This is the pivot on which a robot's sprung wheel arm swings by 4 degrees. From the arm's middle plane, the arm is 28 mm wide and holds two flanged bushes of 10 mm bore, and it sits in a fork 30.8 mm wide inside, whose 4 mm cheeks have 10 mm holes; the tyre turns 23 mm outboard of that plane, right beside the pivot, while the inboard side is open. In a hard bump the outboard bush pushes up with 3.8 kN and the inboard one down with 3.2 kN, each 8.5 mm from the middle, and the place is wet with cleaning water; the pin must come out for service, and 3,000 are needed a year.

Wet surroundings and a pin that has to come out again suggest stainless 303, turned from bar in one set-up and parted off.

The shank is 9.97 mm, a sliding fit in the 10 mm holes and bushes. Under the bump load the outboard cheek carries about 2.0 kN at 8.9 mm from the bush's middle: 17.9 N m on 97 mm³ is about 184 MPa, which calls for cold-drawn rather than annealed bar.

The fork measures 38.8 mm over its cheeks, and the grip is 39.1 mm, so 0.3 mm of play remains. The tyre leaves only 3.6 mm outside the cheek. The head is therefore a flat 2 mm disc of 13 mm diameter, and the retaining clip goes on the open inboard end, in a groove 8 mm in diameter and 1.1 mm wide. For service, the wheel has to come off before the pin. A 0.5 mm chamfer leads the pin in.

The model, in CadQuery:

```python
"""Arm pin. The origin lies under its head, on the outboard cheek's outer face, 19.4 mm from the arm's middle plane; +z points outboard."""

import cadquery as cq

BASE_T = 4
ARM_W = 28
ARM_FORK = ARM_W + 2.8  # inside the bracket: the arm, two bush flanges and 0.8 of end play
ARM_PIN = (9.97, ARM_FORK + 2 * BASE_T + 0.3, 8, 1)
PIN_HEAD, PIN_TAIL, CLIP_PLAY = 2, 3.5, 0.1


def clevis_pin(d, grip, groove, clip):
    r, end, beyond = d / 2, -grip - PIN_TAIL, -grip - clip - CLIP_PLAY
    return (
        cq.Workplane("XZ")
        .polyline([
            (0, PIN_HEAD),
            (round(r) + 1.5, PIN_HEAD),
            (round(r) + 1.5, 0),
            (r, 0),
            (r, -grip),
            (groove / 2, -grip),
            (groove / 2, beyond),
            (r, beyond),
            (r, end + 0.5),
            (r - 0.5, end),
            (0, end),
        ])
        .close()
        .revolve(360, (0, 0, 0), (0, 1, 0))
    )


result = clevis_pin(*ARM_PIN)
```
